- Turns a table robot's head and holds the servo that nods it.
- Datum: pan axis; z from the table, front is -y; mm.
- Pan servo's horn: face z 122, four M2 at radius 4. It gives 0.93 N m at most.
- Bearing: bore 25, z 129.5 to 136.5. Three screws at radius 21 hold its outer ring, and are driven from above through this part at 24°, 156° and 270°.
- Fixed stop tooth: 18° wide, in front, radius about 25.5 to 28.7, top at z 139.6; the head stops at ±43°.
- Tilt servo: x ±11.5, y ±10, tail at z 160.5, output axis z 185; two M2 screws from -x at y ±8, z 162.5. Its cable plugs into the tail and leaves to the rear at z 154. The head's bracket swings beside it, with the inner faces of its sides at x ±14.5.
- Collar: web underside z 149, opening 34 x 28, screws at x ±23; inside radius about 31.
- Neck cables pass at y 23 and are laid in from the side.
- The 2.56 kg robot may hang from it.
- 10,000 a year.

Hanging puts 25 N on the joint between yoke and bearing. The yoke is pressed into the inner ring with 0.08 mm of interference, which holds about 4 MPa x 500 mm² x 0.15 = 300 N when new; creep will lower that, so it needs a test. The seat is turned after moulding to get that fit.

Glass-filled PA6 keeps the tall servo pocket stiff. The yoke is injection moulded along the pan axis, and one slide forms the tilt servo's screw holes. The pilots for the collar's two screws are blind, so they narrow from 1.98 mm at the mouth, z 149, to 1.76 mm at the floor, z 142, and their core pins draw out upward. Tapered the other way, the mouth would be 0.22 mm narrower than the floor and would lock the pins.

A hollow stem runs from the horn up through the bearing to a disc of radius 29 and 2.5 mm thick. Three 10 mm holes in the disc pass the bearing's screws and their driver. A slot open at the rim takes the cables sideways, so no plug has to be threaded through.

The pocket is 27 mm wide outside and passes the collar's opening. Its inner ribs carry the servo's tail. Two lugs under the disc meet the tooth; at full motor torque each sees 0.93 / 0.027 = 34 N.

The model, in FreeCAD:

```python
"""Neck yoke."""

import math
import FreeCAD as App
import Part
from FreeCAD import Vector

PLATE = 2.5
DRAFT = 0.6
SMALL_BOSS = 4.4
SMALL_PILOT = 1.7
STIFF = 1.1  # pilots are this much wider in glass-filled nylon
M2_HOLE = 2.2
PRESS = 0.08
SERVO_TAIL = 24.5
SERVO_HALF = 10
SERVO_FRONT = 3
SERVO_BACK = 26
SERVO_HOLES = [(x, y) for x in (-7.5, 22.5) for y in (-8, 8)]  # M2, in both faces
HORN_D = 14
HORN_R = 4
HORN_HOLES = [(HORN_R, 0), (-HORN_R, 0), (0, HORN_R), (0, -HORN_R)]  # M2
FORK = (SERVO_FRONT + SERVO_BACK) / 2  # half the gap of a fork that straddles a servo
CASE = FORK - SERVO_FRONT  # half the case between its two faces
BEARINGS = {"6805": (25, 37, 7), "6702": (15, 21, 4), "684": (4, 9, 4)}  # bore, outside, width
SEAT_LEAD = 0.5  # the lead-in of a turned seat
OVERRUN = 3  # the head meets its pan stops so many degrees beyond the controller's range
HUB_BORE = 12.4
TILT_Z = 185
PAN_HORN_Z, PAN_BEARING_Z, YOKE_Z, YOKE_R = 122, 129.5, 140, 29
PAN_CLAMPS = [(21 * math.cos(math.radians(a)), 21 * math.sin(math.radians(a))) for a in (24, 156, 270)]  # three washer heads hold the bearing's outer ring down
PAN_TOOTH, PAN_LUG, PAN_STOP_R = 9, 12, (25.6, 28.6)  # half the angle of the frame's tooth, the angle of the yoke's two lugs, and their radii
COLLAR_WEB_Z = 149
COLLAR_SCREW = 23
NECK_CABLE = 23
SPLAY = 10
RANGES = dict(pan=(-40, 40), tilt=(-20, 20), swing=(-5, 85), pitch=(-70, 200), lift=(-SPLAY, 100), elbow=(0, 82))  # the controller's ranges, in degrees; this part uses only pan


def both(points):
    """The points and their mirror images across x = 0."""
    return [(side * p[0], *p[1:]) for p in points for side in (1, -1)]


def span(middle, half):
    return (middle - half, middle + half)


def rod(d, start, end):
    way = Vector(*end) - Vector(*start)
    return Part.makeCylinder(d / 2, way.Length, Vector(*start), way)


def post(d, root, tip, draft=DRAFT):
    """A drafted boss or core pin, d across at its tip."""
    way = Vector(*tip) - Vector(*root)
    return Part.makeCone(d / 2 + way.Length * math.tan(math.radians(draft)), d / 2, way.Length, Vector(*root), way)


def pilot(d, mouth, floor):
    """The drafted hole for a thread-forming screw, d across at half its depth."""
    return post(d - (Vector(*floor) - Vector(*mouth)).Length * math.tan(math.radians(0.9)), mouth, floor, 0.9)


def hull(root, tip):
    """The solid with flat faces between two outlines of as many corners."""
    sides = [[root[k - 1], root[k], tip[k], tip[k - 1]] for k in range(len(root))]
    faces = [Part.Face(Part.makePolygon(corners + corners[:1])) for corners in (root, tip, *sides)]
    return Part.makeSolid(Part.Shell(faces))


def rib(x, y, z, draft=DRAFT):
    """A drafted rib or pocket that grows from the first z to the second, with the given sizes at its tip."""
    (x0, x1), (y0, y1), (root, tip) = sorted(x), sorted(y), z

    def outline(level, more):
        return [Vector(x0 - more, y0 - more, level), Vector(x1 + more, y0 - more, level),
                Vector(x1 + more, y1 + more, level), Vector(x0 - more, y1 + more, level)]

    return hull(outline(root, abs(tip - root) * math.tan(math.radians(draft))), outline(tip, 0))


def slot(length, width, centre, depth):
    """A round-ended slot, long along y."""
    half, w = (length - width) / 2, width / 2
    a, b, c, d = Vector(w, -half, 0), Vector(w, half, 0), Vector(-w, half, 0), Vector(-w, -half, 0)
    edges = [Part.LineSegment(a, b).toShape(), Part.Arc(b, Vector(0, length / 2, 0), c).toShape(),
             Part.LineSegment(c, d).toShape(), Part.Arc(d, Vector(0, -length / 2, 0), a).toShape()]
    return Part.Face(Part.Wire(edges)).extrude(Vector(0, 0, depth)).translated(Vector(*centre))


def tooth(z, radii, angles, length, draft=DRAFT):
    """A stop that grows down from z, between two radii and two angles from -y."""
    (inner, outer), (start, end) = radii, (math.radians(a) for a in angles)
    corners = [Vector(r * math.sin(a), -r * math.cos(a), z)
               for r, a in ((inner, start), (outer, start), (outer, (start + end) / 2), (outer, end), (inner, end))]
    inset = length * math.tan(math.radians(draft))
    up, tip = Vector(0, 0, 1), []
    for k, corner in enumerate(corners):
        n1 = up.cross((corner - corners[k - 1]).normalize())
        n2 = up.cross((corners[(k + 1) % len(corners)] - corner).normalize())
        tip.append(corner + (n1 + n2) * (inset / (1 + n1.dot(n2))) - up * length)
    return Part.makeLoft([Part.makePolygon(p + p[:1]) for p in (corners, tip)], True, True)


TILT_SCREWS = [(-CASE - 2.1, y, TILT_Z - x) for x, y in SERVO_HOLES[2:]]


def tilt_screw_holes():
    return [rod(d, (x, y, z), (x + deep, y, z)) for x, y, z in TILT_SCREWS for d, deep in ((M2_HOLE, 2.6), (4.6, -2))]


bore, outside, width = BEARINGS["6805"]
top, seat, rim = YOKE_Z + PLATE, TILT_Z - SERVO_TAIL, TILT_Z - HORN_D / 2 - 2
shoulder, r = PAN_BEARING_Z + width, (bore + PRESS) / 2  # the seat is turned after moulding

profile = [(0, PAN_HORN_Z), (8, PAN_HORN_Z), (8.1, PAN_BEARING_Z - 1), (r - SEAT_LEAD / 2, PAN_BEARING_Z - 1), (r, PAN_BEARING_Z - 1 + SEAT_LEAD), (r, shoulder), (r + 1.5, shoulder), (r + 1.6, YOKE_Z),
           (YOKE_R, YOKE_Z), (YOKE_R, top), (9.95, top), (9.8, PAN_BEARING_Z + 1.5), (HUB_BORE / 2 + 0.1, PAN_BEARING_Z + 1.5), (HUB_BORE / 2, PAN_HORN_Z + PLATE), (0, PAN_HORN_Z + PLATE)]
outline = Part.makePolygon([Vector(x, 0, z) for x, z in profile + profile[:1]])
yoke = Part.Face(outline).revolve(Vector(0, 0, 0), Vector(0, 0, 1), 360)

pocket = rib(span(0, CASE + 2), span(0, SERVO_HALF + 2.2), (top, rim)).cut(rib(span(0, CASE - 0.1), span(0, SERVO_HALF + 0.02), (rim + 1, top)))
pocket = pocket.cut(rib(span(0, 4), (5, 20), (rim + 1, top + 6)))
seats = [rib((x * 9, x * (CASE + 1)), (y * 7.5, y * (SERVO_HALF + 1)), (top, seat)) for x, y in both([(1, 1), (1, -1)])]
stop = PAN_TOOTH + RANGES["pan"][1] + OVERRUN
lugs = [tooth(YOKE_Z, PAN_STOP_R, span(side * (stop + PAN_LUG / 2), PAN_LUG / 2), YOKE_Z - shoulder) for side in (1, -1)]
bosses = [post(SMALL_BOSS, (x, 0, top), (x, 0, COLLAR_WEB_Z)) for x in (COLLAR_SCREW, -COLLAR_SCREW)]
yoke = yoke.fuse(pocket).removeSplitter()
yoke = yoke.multiFuse(seats).removeSplitter()
yoke = yoke.multiFuse(lugs + bosses).removeSplitter()

holes = [pilot(STIFF * SMALL_PILOT, (x, 0, COLLAR_WEB_Z), (x, 0, top - 0.5)) for x in (COLLAR_SCREW, -COLLAR_SCREW)]
holes += [rod(M2_HOLE, (x, y, PAN_HORN_Z), (x, y, PAN_HORN_Z + PLATE)) for x, y in HORN_HOLES]
holes += [rod(10, (x, y, YOKE_Z), (x, y, top)) for x, y in PAN_CLAMPS]  # these pass the bearing's screws and their driver
holes += [slot(24, 14, (0, NECK_CABLE + 8, YOKE_Z), PLATE), *tilt_screw_holes()]  # the neck cables are laid in from the rim
for hole in holes:
    yoke = yoke.cut(hole)

result = yoke.removeSplitter()
Part.show(result)
```
